- A finger button in the underside of a wall unit. Pushed upward, it works a small switch on a board above.
- Datum: the tip of the switch's plunger at rest. The plunger is 3.5 mm in diameter, points down, needs 1.6 N and moves 0.25 mm.
- The button slides in a sleeve centred under the plunger. The sleeve's upper edge is 7 mm below the datum, where its bore is 13.9 x 8.9 mm. The bore narrows downward by 0.6 degrees a side.
- The outer skin is 23.2 mm below the datum at the centre and slopes about 20 degrees, higher toward the room. The button should lie flush with it.
- It must not fall out, nor hold the switch down when released.
- It is put in from above, before the board.
- Touched by hands, wiped clean. 300,000 a year.

Gravity returns this button, so it needs no spring: a flange of 16 x 10 mm rests on the sleeve's edge and keeps it from falling through. I mould it in ABS, which takes a good surface where fingers touch it.

The body follows the sleeve's taper with 0.2 mm of clearance a side, and its lower face is cut to the slope of the skin. Solid, it would be a lump some 16 mm deep that sinks as it cools. It is therefore a cup with 1.2 mm walls and a 1.5 mm face.

A web, 0.8 mm thick at its tip, crosses the cup and rises to 0.3 mm below the plunger. That gap makes sure the switch is free at rest, even with some moulding error. The full stroke is 0.3 + 0.25 = 0.55 mm. The web joins both long walls, so the push goes straight from the face to the switch.

With 2 mm at its tip and the sleeve's 0.6 degrees, the web would be 2.4 mm thick where it meets the 1.5 mm face, and would sink a line across the surface that fingers touch. It is therefore 1 mm thick at its foot, two thirds of the face, with 0.25 degrees of draft a side. That leaves 0.8 mm at the tip, ample for 1.6 N. With so little draft, the web's slot in the mould must be polished along the draw.

The part in FreeCAD (millimetres):

```python
"""Button, in the wall unit's frame: x = 0 is the unit's middle, y = 0 the wall (the room is toward -y), z = 0 the underside at the wall, z up.
The brief's datum, the plunger's tip at rest, is at (325.5, -132, 39)."""

import math
import FreeCAD as App
import Part
from FreeCAD import Vector

DEPTH = 233
DRAFT = 0.6
BELLY = 135  # height of the foremost line
CHIN = [(115, 62), (300, 14)]  # radius and sweep of the arcs below it
BUTTON_AT, BUTTON, SLEEVE_Z, PLAY = (325.5, -132), (13, 8), 32, 0.3
DISPLAY_Z = 44
KEY_H = 5
WEB_T, WEB_DRAFT = 0.8, 0.25  # thickness at the tip; it grows to 1 mm at the foot, which spares the face a sink mark
SLOPE = math.tan(math.radians(WEB_DRAFT))


def taper(size, z0, z1, r=1, grow=0, draft=-DRAFT):
    """A rounded bar of that size at z0, drafted wider toward z1 (narrower if draft is positive)."""
    h = z1 - z0
    r0 = r + grow
    r1 = r0 - h * math.tan(math.radians(draft))
    # the corners' axes are upright, so only the radius changes with height
    cx, cy = size[0] / 2 - r, size[1] / 2 - r

    section = [(-cx - r0, 0), (cx + r0, 0), (cx + r1, h), (-cx - r1, h), (-cx - r0, 0)]
    along_x = Part.Face(Part.makePolygon([Vector(x, -cy, z) for x, z in section]))
    along_x = along_x.extrude(Vector(0, 2 * cy, 0))

    section = [(-cy - r0, 0), (cy + r0, 0), (cy + r1, h), (-cy - r1, h), (-cy - r0, 0)]
    along_y = Part.Face(Part.makePolygon([Vector(-cx, y, z) for y, z in section]))
    along_y = along_y.extrude(Vector(2 * cx, 0, 0))

    corners = []
    for i, (x, y) in enumerate([(cx, cy), (-cx, cy), (-cx, -cy), (cx, -cy)]):
        corner = Part.makeCone(r0, r1, h, Vector(0, 0, 0), Vector(0, 0, 1), 90)
        corner.rotate(Vector(0, 0, 0), Vector(0, 0, 1), 90 * i)
        corner.translate(Vector(x, y, 0))
        corners.append(corner)

    bar = along_x.multiFuse([along_y] + corners).removeSplitter()
    bar.translate(Vector(*BUTTON_AT, z0))
    return bar


def body(inset):
    """The unit's outer form around the button, so far inside the skin: the round of the chin's second arc."""
    (r1, sweep_angle), (r2, _) = CHIN
    a = math.radians(sweep_angle)
    y = r1 - DEPTH + (r2 - r1) * math.cos(a)
    z = BELLY + (r2 - r1) * math.sin(a)
    return Part.makeCylinder(r2 - inset, 40, Vector(BUTTON_AT[0] - 20, y, z), Vector(1, 0, 0))


button = taper(BUTTON, 10, SLEEVE_Z).common(body(0))
length, width = BUTTON[0] + 3, BUTTON[1] + 2
button = button.fuse(
    Part.makeBox(length, width, 1.5, Vector(BUTTON_AT[0] - length / 2, BUTTON_AT[1] - width / 2, SLEEVE_Z))
)
button = button.cut(taper(BUTTON, 10, SLEEVE_Z + 2, 1.6, -1.2).common(body(1.5)))

# a web across the cup presses the switch
web_top = DISPLAY_Z - KEY_H - PLAY
web = taper((WEB_T, BUTTON[1] - 1.6), 10, web_top, 0.3, (web_top - 10) * SLOPE, WEB_DRAFT)
button = button.fuse(web.common(body(1))).removeSplitter()

result = button
Part.show(result)
```
